In the cycloidal reducer of a robot's shoulder, eight steel pins of 6 mm on a 45 mm circle take the torque from the discs. This piece holds their rear ends and turns with them. Measured from the motor's flange, it runs in a 55 x 72 x 9 mm ball bearing that lies from 6 to 15 mm; the pins begin at 6 mm, their rollers at 16.75 mm and the first disc at 17 mm. At assembly it drops over a crank that already carries a bearing 24 mm across, set 0.9 mm off centre. At stall the reducer gives 42.7 N m, and a pin's end may then press with 2 × 42.7 / (8 × 0.0225) = 474 N. It turns at 45°/s in grease. Twenty a year are needed.

A slow ring with moderate pressure can be plastic: 474 N on a 6 mm pin, held over at least 9 mm between the lead-ins, is under 9 MPa, and only at stall. I print it solid in PETG, on its collar, and then cut the journal and the pin holes to size, as a raw print is too rough for either. The bore touches nothing and stays as printed.

The journal is 55.04 mm, a press fit in the bearing. A collar of 59.25 mm rests on the inner ring only, and at 1.5 mm thick it ends at 16.5 mm, short of rollers and disc. The pin holes go right through, 0.02 mm under size, so that the pins press in and end flush.

The middle is open to 27 mm. The crank's bearing reaches 12.9 mm from the centre, so it passes with 0.6 mm to spare, and 6 mm of plastic stays between bore and pins. Outside the pins 2 mm remains, backed by the bearing's steel ring.

The model, in build123d:

```python
"""Heavy rear carrier."""

import math
from dataclasses import dataclass
from build123d import *

HERE, CUT = Location(), Mode.SUBTRACT


def polar(radius, angle):
    return radius * math.cos(math.radians(angle)), radius * math.sin(math.radians(angle))


def circle(radius, angles, z=0, start=0):
    """Places on a circle, at the given angles or so many evenly spaced."""
    angles = [start + k * 360 / angles for k in range(angles)] if isinstance(angles, int) else angles
    return [Pos(*polar(radius, angle), z) for angle in angles]


def many(things):
    return things if isinstance(things, list) else [things]


PRESS = 0.04
SNUG = 0.02
LEAD = 0.5  # lead-in chamfer of seats and spigots
BEARINGS = {  # bore, outside, width, grams
    "624": (4, 13, 5, 3), "688": (8, 16, 5, 4), "6801": (12, 21, 5, 6), "6802": (15, 24, 5, 7),
    "6806": (30, 42, 7, 24), "6808": (40, 52, 7, 33), "6809": (45, 58, 7, 40), "6811": (55, 72, 9, 83), "6814": (70, 90, 10, 135)}


@dataclass(frozen=True)
class Core:
    """What turns in a reducer. Heights are from the motor's flange."""
    name: str
    main_bearing: str
    cam_bearing: str
    throw: float
    collar: float
    floor: float
    ring: tuple
    lid: float
    face: float
    shoulder: float
    disc: float
    lip: float
    pins: int
    pin: tuple
    pin_circle: float
    hole: float
    screw: int
    screw_circle: float


HEAVY = Core("Heavy", "6811", "6802", throw=0.9, collar=18, floor=6, ring=(15, 43), lid=54, face=55, shoulder=1.5, disc=11.5, lip=3.5,
             pins=8, pin=(6, 45), pin_circle=22.5, hole=9.5, screw=4, screw_circle=18)


def turned(profile, seat=HERE, mode=Mode.ADD):
    """A profile of (radius, z) revolved about the z of the seat."""
    with BuildPart(mode=Mode.PRIVATE) as ring:
        with BuildSketch(Plane.XZ):
            Polygon(*profile, align=None)
        revolve(axis=Axis.Z)
    add([place * ring.part for place in many(seat)], mode=mode)


def pocket(seat, d, mouth, floor):
    """A round pocket with a lead-in at its mouth."""
    lead = math.copysign(LEAD, floor - mouth)
    turned([(0, mouth), (d / 2 + LEAD, mouth), (d / 2, mouth + lead), (d / 2, floor), (0, floor)], seat, CUT)


def dowel_hole(d, pressed):
    return d - PRESS / 2 if pressed else d + SNUG


def journal(bearing):
    """The radius of the shaft in a bearing."""
    return (BEARINGS[bearing][0] + PRESS) / 2


def shoulders(bearing):
    """Radii of the shoulders for a bearing's inner and outer ring."""
    inside, outside = BEARINGS[bearing][:2]
    step = max(1.4, (outside - inside) / 8)
    return inside / 2 + step, outside / 2 - step


def output_pins(core):
    """Places of the output pins, which are pressed in until they are flush with this carrier's rear face."""
    return circle(core.pin_circle, core.pins, start=180 / core.pins)


def carrier_bore(core):
    """The rear carrier passes over the rear cam's bearing."""
    return BEARINGS[core.cam_bearing][1] + 3


core = HEAVY

seat, collar = journal(core.main_bearing), shoulders(core.main_bearing)[0]
hole, top = carrier_bore(core) / 2, core.ring[0] + core.shoulder
with BuildPart() as carrier:
    turned([(hole, core.floor), (seat - LEAD, core.floor), (seat, core.floor + LEAD), (seat, core.ring[0]), (collar, core.ring[0]),
            (collar, top), (hole, top)])
    pocket(output_pins(core), dowel_hole(core.pin[0], pressed=True), top, core.floor)

result = carrier.part
```
